- Holds a gear motor against the end wall of a sealed box, with no screw through the wall.
- Datum: the motor's axis, level; heights are measured from it.
- Behind the motor's 60 mm square flange is a round gearbox of 57 mm diameter.
- Facing the flange's back, two ribs of the box stand 30.3 to 36 mm to each side of the axis. The gap is 3.2 mm at 45.6 mm above the axis and widens downward by 0.6 degrees.
- The box is 72 mm wide inside and open below. Its cover, fitted last, ends 51.2 mm below the axis.
- Load: 12 N away from the wall (the motor's 0.85 kg when the robot lies on its side, and water pressure on the 10 mm shaft). The motor's torque is taken elsewhere.
- Dry and warm. 40,000 a year.

The gap already tapers by 0.6 degrees, and a piece with the same taper, pushed up from the open side, could clamp the motor over most of its flange's height. But 0.6 degrees is too little. Box, flange and wedge can together be 0.2 mm out either way, which is 19 mm of travel up or down, and between gearbox and cover there are only 22.7 mm for the travel and the foot together. In a wide gap the motor would stay loose, and in a narrow one the cover would not close.

So the wedge tapers by 2 degrees, which still locks itself against 12 N and turns 0.2 mm into 5.7 mm of travel. From its drawn place it can rise 6.15 mm before its slot meets the gearbox, and drop 6.05 mm to the cover.

The ribs must match, for between ribs of 0.6 degrees this wedge does not go in. The box's designer is asked to lean their faces toward the flange by 2 degrees. The gap keeps its 3.2 mm at the top, and the ribs grow 2.3 mm thicker there, on the side away from the flange.

The cover is too far below the foot to keep the wedge up: shaken loose, it would drop and give the motor 0.2 mm of play, or 0.4 mm in the widest gap. So once it is pressed home, a drop of polyolefin hot melt ties its foot to each rib, in the corner at the rib's inner side, clear of the cover's rim.

It is a fork. Its slot has a radius of 28.65 mm for the gearbox's 28.5, lies 6 mm lower to leave room for the travel, and opens upward, so the piece goes in after the motor. The two legs lie between the flange and the ribs. They are 3.9 mm thick near the top and 6.4 mm at the foot, and the last 3 mm are thinned by up to 0.8 mm to find the gap.

The foot is 71.4 mm wide, so the box's side walls guide it. Glass-filled PP creeps less under clamping than plain PP. The part is flat on one side and moulds without slides. Its thick foot cools slowly and may sink a little, which counts toward the 0.2 mm.

The model, in FreeCAD:

```python
"""Motor wedge. A fork, pushed up between a gear motor's flange and two ribs of the box until it is tight; hot melt keeps it there. z = 0 bears on the flange, and y = 0 is the motor's axis."""

import math
import FreeCAD as App
import Part
from FreeCAD import Vector

DRAFT = 1
LEAST_DRAFT = 0.6
SIDES = (-1, 1)
PULLEY_Z = 130
BOX_X = 36
BOX_Z = (76, 178)
BOX_WALL = 3.4
MOTOR_FACE = 133
MOTOR_FLANGE, GEARBOX_R, WEDGE_RIB = (60, 7), 28.5, (119, 122.8)  # width and depth behind the feet
WEDGE_TAPER, WEDGE_TRAVEL = 2, 6  # the ribs' faces lean as much; room to rise and to drop, for a gap 0.2 out


def tan(degrees):
    return math.tan(math.radians(degrees))


def polar(r, degrees):
    return r * math.cos(math.radians(degrees)), r * math.sin(math.radians(degrees))


def outline(low, high, r, inset, z):
    """A symmetric trapezoid at height z, from its two right corners, its corners rounded by r and its sides then moved in by inset."""
    slope = (low[0] - high[0]) / (high[1] - low[1])
    lean = math.degrees(math.atan(slope))
    y1, y2 = low[1] + r, high[1] - r
    x1, x2 = [low[0] - (y - low[1]) * slope - r * math.hypot(1, slope) for y in (y1, y2)]
    corners = [
        (x1, y1, -90, lean),
        (x2, y2, lean, 90),
        (-x2, y2, 90, 180 - lean),
        (-x1, y1, 180 - lean, 270),
    ]
    arcs = []
    for x, y, start, end in corners:
        points = [Vector(x, y, z) + Vector(*polar(r - inset, t), 0) for t in (start, (start + end) / 2, end)]
        arcs.append(Part.Arc(*points).toShape())
    edges = []
    for i, arc in enumerate(arcs):
        following = arcs[(i + 1) % len(arcs)]
        edges += [arc, Part.makeLine(arc.valueAt(arc.LastParameter), following.valueAt(following.FirstParameter))]
    return Part.Wire(edges)


def keyhole(r, length, flare=DRAFT, z=0):
    """A half circle over the origin, whose sides run down by length and flare out."""
    a, b = polar(r, flare), polar(r, 180 - flare)
    feet = [Vector(s * (a[0] + (length + a[1]) * tan(flare)), -length, z) for s in SIDES]
    a, b = Vector(*a, z), Vector(*b, z)
    arc = Part.Arc(a, Vector(0, r, z), b).toShape()
    return Part.Wire([arc, *Part.makePolygon([b, *feet, a]).Edges])


foot, top = BOX_Z[0] + 2.85 + WEDGE_TRAVEL - PULLEY_Z, MOTOR_FLANGE[0] / 2 - 2
thick = lambda y: MOTOR_FACE - MOTOR_FLANGE[1] - WEDGE_RIB[1] + (BOX_Z[1] - BOX_WALL + 1 - PULLEY_Z - y) * tan(WEDGE_TAPER)

# The fork narrows as it rises, so its slot widens
levels = (0, 7)
wedge = Part.makeLoft([outline((BOX_X - 0.3, foot), (BOX_X - 1.2, top), 1.5, z * tan(DRAFT), z) for z in levels], True, True)
slot = Part.makeLoft([keyhole(GEARBOX_R + 0.15 + z * tan(DRAFT), top + WEDGE_TRAVEL + 1, LEAST_DRAFT, z) for z in levels], True, True)
slot.Placement = App.Placement(Vector(0, -WEDGE_TRAVEL, 0), App.Rotation(Vector(0, 0, 1), 180))
wedge = wedge.cut(slot)

# The side view gives the taper and the lead-in at the tips
side = [(foot, 0), (top, 0), (top, thick(top) - 0.8), (top - 3, thick(top - 3)), (foot, thick(foot))]
profile = Part.Face(Part.makePolygon([Vector(-40, y, z) for y, z in [*side, side[0]]]))
wedge = wedge.common(profile.extrude(Vector(80, 0, 0))).removeSplitter()

result = wedge
Part.show(result)
```
